Seal a removable hatch in the belly of a glider that lands in the sea. The hatch plate is 278 x 398 mm with 19 mm corners. It closes against a flat metal ring whose opening is 244 x 364 mm with 6 mm corners, on the same centre. Shut, the two faces stand 4.15 mm apart.

Only two latches close the hatch, at the middle of its long sides. Their bodies come within 6 mm of the ring's opening. The hatch plate is thin, so the seal must close with little force and follow small errors in flatness.

The seal stays on the ring when the hatch is lowered. It meets salt water at -15 to 40 °C, and the hatch is opened before most flights. We build two gliders a year.

Two latches cannot squeeze a solid rubber seal evenly round a 400 mm hatch, so I use soft closed-cell EPDM foam. It gives way under little force, and its closed cells do not soak up sea water.

The sheet is 6 mm thick and is squeezed to 4.15 mm, by 31 %. That is enough to follow an uneven plate without crushing the foam.

The band matches its neighbours: 278 x 398 mm outside, like the hatch, and 244 x 364 mm inside, like the ring's opening. It is thus 17 mm wide, has a broad face for the glue that holds it to the ring, and stays clear of the latch bodies. Cut as one closed frame, it has no joint to leak. The laser cuts it from sheet, so two a year need no cutting die.

The part in CadQuery (millimetres):

```python
"""Receiver hatch gasket."""

import cadquery as cq

HATCH = dict(receiver=(1192, 280, 400))  # y, width, length; flush with the belly
HATCH_GAP = 1
GASKET_T = 6
RING_LEDGE = 18

name = "receiver"
outer = -HATCH_GAP
thickness = GASKET_T

_, width, length = HATCH[name]
opening = (
    cq.Workplane("XY")
    .rect(width - 2 * RING_LEDGE, length - 2 * RING_LEDGE)
    .extrude(thickness)
    .edges("|Z")
    .fillet(6)
)
result = (
    cq.Workplane("XY")
    .rect(width + 2 * outer, length + 2 * outer)
    .extrude(thickness)
    .edges("|Z")
    .fillet(20 + outer)
    .cut(opening)
)
```
